To know how far an artificial hand is closed as soon as it is switched on, a sensor chip reads a magnet that must turn less than once while the cord drum makes three turns. Heights are from the floor of the wheel's recess: the drum's pinion, 17 teeth of module 0.4, stands 14.8 mm from the wheel's axis with its teeth from 0.2 mm up; a 6 mm bearing hole goes down 2 mm to the chip's space, a cover lies at 2.5 mm, and the recess has a radius of 12.3 mm. The magnet is a disc of 4 × 2 mm that should sit close to the chip, the load is only friction, no grease can be counted on, and 100 wheels are made a year.

The centre distance settles the teeth: 2 × 14.8 / 0.4 − 17 = 57. Three turns of the drum then move the wheel 1,080 × 17 / 57 = 322 degrees, so every position reads differently.

Acetal runs dry against the pinion and in the bearing hole, and is light and non-magnetic. The blank is turned with its hub, and the teeth are hobbed.

The toothed disc is 2 mm thick and 23.6 mm across, which leaves 0.2 mm under it and 0.3 mm to the cover. A hub of 5.86 mm turns in the 6 mm hole and stops 0.2 mm short of the chip's space. The magnet goes in from the cover's side, into a 3.9 mm pocket that grips it. Only 0.5 mm of acetal stays beneath it, which brings it near the chip, and the cover keeps it from working out of the wheel.

CAD program (CadQuery, mm):

```python
"""Encoder wheel. The magnet lies on the floor of a pocket, under the recess's cover. The recess's floor is z = 52."""

import math
import cadquery as cq

MODULE = 0.4
BACKLASH = 0.05
WHEEL_TEETH = 57  # the angle sensor's one turn is 1207 degrees of the drum
WHEEL_Z = (52.2, 54.2)
WHEEL_HUB = 6
MAGNET = (4, 2)
MAGNET_FLOOR = 0.5
SENSOR_POCKET = 50


def polar(r, angle):
    return r * math.cos(math.radians(angle)), r * math.sin(math.radians(angle))


def flank_points(teeth, inner, outer, play):
    """Radius and half the tooth's angle at three places up a 20 degree involute."""
    pitch, involute = MODULE * teeth / 2, lambda a: math.tan(a) - a
    base = pitch * math.cos(math.radians(20))
    half = (math.pi * MODULE / 2 - play) / (2 * pitch) + involute(math.radians(20))
    start = max(inner, base)
    return [(r, math.degrees(half - involute(math.acos(base / r)))) for r in (start, (start + outer) / 2, outer)]


def gear(teeth, z0, z1, dedendum=1.25, addendum=1, play=BACKLASH):
    """A spur gear with a tooth on +x."""
    root, tip, step = MODULE * (teeth / 2 - dedendum), MODULE * (teeth / 2 + addendum), 360 / teeth
    flank = flank_points(teeth, root, tip, play)
    outline = cq.Workplane("XY", origin=(0, 0, z0)).moveTo(*polar(flank[0][0], -flank[0][1]))
    for i in range(teeth):
        up, down = [polar(r, i * step - a) for r, a in flank], [polar(r, i * step + a) for r, a in flank[::-1]]
        if i > 0:
            outline = outline.lineTo(*up[0])
        outline = outline.threePointArc(*up[1:]).lineTo(*down[0]).threePointArc(*down[1:])
    return outline.close().extrude(z1 - z0)


WHEEL_FOOT, MAGNET_SEAT = SENSOR_POCKET + 0.2, MAGNET[0] - 0.1
MAGNET_Z = WHEEL_FOOT + MAGNET_FLOOR

hub = cq.Workplane("XY", origin=(0, 0, WHEEL_FOOT)).circle(WHEEL_HUB / 2 - 0.07).extrude(WHEEL_Z[0] - WHEEL_FOOT)
pocket = cq.Workplane("XY", origin=(0, 0, MAGNET_Z)).circle(MAGNET_SEAT / 2).extrude(WHEEL_Z[1] - MAGNET_Z)

result = gear(WHEEL_TEETH, *WHEEL_Z).union(hub).cut(pocket)
```
